Each of a drone's four arms starts with this part, which runs from the central deck to a folding joint and has the motor's wires inside it, among them a plug 16 × 8 mm; that makes 200 a year. Measured outward from the aircraft's centre, two split clamps bored 30 mm and 8 mm wide grip it at 86 and 138 mm, the first with a 3 mm upright pin that sets the arm's position and roll; the joint's socket, bored 30.2 mm, ends at 286 mm and has an upright M3 bolt at 268 mm, and wiring plugs occupy the space inside 61 mm. The worst load is a rotor's full lift of 118 N, 700 mm out, in damp air with vibration.

Bending decides the wall. At the outer clamp's outer face the lift acts on 558 mm, which gives 66 N m. A 30 × 1.5 mm tube has a section modulus of 912 mm³, so it sees 72 MPa, against about 276 MPa yield for 6061-T6.

Stock tube fits the clamps as drawn, so the work is sawing to 206 mm, drilling and deburring. Left sharp, the bore's edges would chafe through the wires with vibration, so they are broken before any wire goes in: by 0.3 mm at both ends and by 0.3 to 0.45 mm inside the cross holes. The tube starts 80 mm out, which leaves 19 mm for the wires to turn in, and ends on the socket's floor. The 27 mm bore passes the plug.

Two 3.1 mm cross holes lie 6 and 188 mm from the inner end. They are a close fit, because pin and bolt set the arm's angle. The outer one weakens the top and bottom of the tube: 51 N m on 782 mm³ is 65 MPa. Even three times that at the hole's edge stays below yield.

CAD program (FreeCAD, mm):

```python
"""Inner tube. Z runs outward from its inner end, 80 mm from the aircraft's centre; Y is upright."""

import FreeCAD as App
import Part
from FreeCAD import Vector

FITTED_HOLE = 3.1  # for a 3 mm pin or bolt that clocks a tube
CLAMP_AT = (86, 138)
FOLD_R = 300
TUBE_D = 30
STUB_WALL = 1.5
STUB_START = 80
SLEEVE_FLOOR = 14
CROSS_BOLT_AT = 32
EDGE_BREAK = 0.3  # on the bore's edges, which the motor's wires touch


def rod(d, start, end):
    run = end - start
    return Part.makeCylinder(d / 2, run.Length, start, run)


def break_edge(d, mouth, way):
    """A 45 degree chamfer round a hole's mouth, as a cone to cut; way points into the hole."""
    r = d / 2 + EDGE_BREAK + 1  # the cone starts 1 mm outside the mouth, clear of the curved wall
    return Part.makeCone(r, 0, r, mouth - way, way)


def make_ring(outside, inside, height):
    return Part.makeCylinder(outside / 2, height).cut(Part.makeCylinder(inside / 2, height))


def make_tube(d, wall, length, cross_holes, hole):
    """Along Z from 0, with holes across it along Y and the bore's edges broken."""
    tube = make_ring(d, d - 2 * wall, length)
    for z in cross_holes:
        tube = tube.cut(rod(hole, Vector(0, -d, z), Vector(0, d, z)))
        for side in (-1, 1):
            tube = tube.cut(break_edge(hole, Vector(0, side * (d / 2 - wall), z), Vector(0, side, 0)))
    tube = tube.cut(break_edge(d - 2 * wall, Vector(0, 0, 0), Vector(0, 0, 1)))
    tube = tube.cut(break_edge(d - 2 * wall, Vector(0, 0, length), Vector(0, 0, -1)))
    return tube


STUB_L = FOLD_R - SLEEVE_FLOOR - STUB_START
INNER_TUBE = (TUBE_D, STUB_WALL, STUB_L, [CLAMP_AT[0] - STUB_START, FOLD_R - CROSS_BOLT_AT - STUB_START], FITTED_HOLE)

result = make_tube(*INNER_TUBE)
Part.show(result)
```
